- The lower half of a folding drone propeller's centre. It holds two blades, for motors that turn anticlockwise.
- Datum: rotor axis, on the motor's flat top face, 13.2 mm across; x along the open blades.
- The 4 mm shaft stands 1.3 mm above that face and centres the propeller. M2 threads lie at x ±4.
- Two 1.6 mm holes, over 1.5 mm deep, lie on a 9.2 mm circle at 60 and 240 degrees. Motors of the other direction have theirs at -60 and 120. The propeller must not screw down on those.
- Blade roots are 2.8 mm thick and turn on 2.8 mm rivets at x ±10. As they turn they reach in to x ±6.4, and their necks are 6.6 mm wide. They must fold at least 90 degrees each way.
- A flat plate closes the top.
- Each blade pulls outward with about 200 N at 8,000 rpm.
- 6,000 a year.

Each rivet shares its blade's 200 N between this hub and the top plate, so 100 N comes here. Moulded PA6-GF30 carries that at low weight, and the mould gives pegs and holes in one shot.

The base is 29 x 10 mm and 1.5 mm thick. A rivet bears on it with 100 / (2.8 x 1.5) = 24 MPa. Outside the hole 3 mm of material is left, which shears at about 11 MPa.

A block in the middle rises 3 mm above the base. The top plate rests on it, so the 2.8 mm roots keep 0.2 mm of play and swing freely when the screws are tight. The block ends at x ±6.1, clear of the roots, and its corners stop the blade necks at about 97 degrees.

A 4.1 mm hole from below fits over the shaft. Two 1.4 mm pegs, 1.5 mm long, stand at 60 and 240 degrees. On the wrong motor, with the screw holes in line, they meet solid metal and hold the hub off its seat.

CAD program (CadQuery, mm):

```python
"""Hub."""

import cadquery as cq

DRAFT = 1.0
SIDES = (1, -1)
SHAFT_D = 4
HUB_L, HUB_W, HUB_PLATE, HUB_GAP, POST_HALF, HUB_SCREW_X, BLADE_PIN_X = 29, 10, 1.5, 3, 6.1, 4, 10
RIVET_D = 2.8
KEY_D = 1.4
KEY_H = 1.5
KEY_PCD = 9.2
KEY_ANGLE = 60

clockwise = False

plate = (
    cq.Workplane("XY")
    .rect(HUB_L, HUB_W)
    .extrude(HUB_PLATE)
    .edges("|Z")
    .fillet(HUB_W / 2 - 0.1)
)
post = (
    cq.Workplane("XY", origin=(0, 0, HUB_PLATE))
    .rect(2 * POST_HALF, HUB_W)
    .extrude(HUB_GAP, taper=DRAFT)
)
shaft = cq.Workplane("XY").circle((SHAFT_D + 0.1) / 2).extrude(2.9)
keys = (
    cq.Workplane("XY")
    .polarArray(KEY_PCD / 2, -KEY_ANGLE if clockwise else KEY_ANGLE, 360, 2)
    .circle(KEY_D / 2)
    .extrude(-KEY_H, taper=3)
)

hub = (
    plate.union(post)
    .cut(shaft)
    .faces(">Z")
    .workplane(origin=(0, 0, 0))
    .pushPoints([(s * HUB_SCREW_X, 0) for s in SIDES])
    .hole(2.2)
    .faces(">Z")
    .workplane(origin=(0, 0, 0))
    .pushPoints([(s * BLADE_PIN_X, 0) for s in SIDES])
    .hole(RIVET_D + 0.1)
    .union(keys)
)

result = hub
```
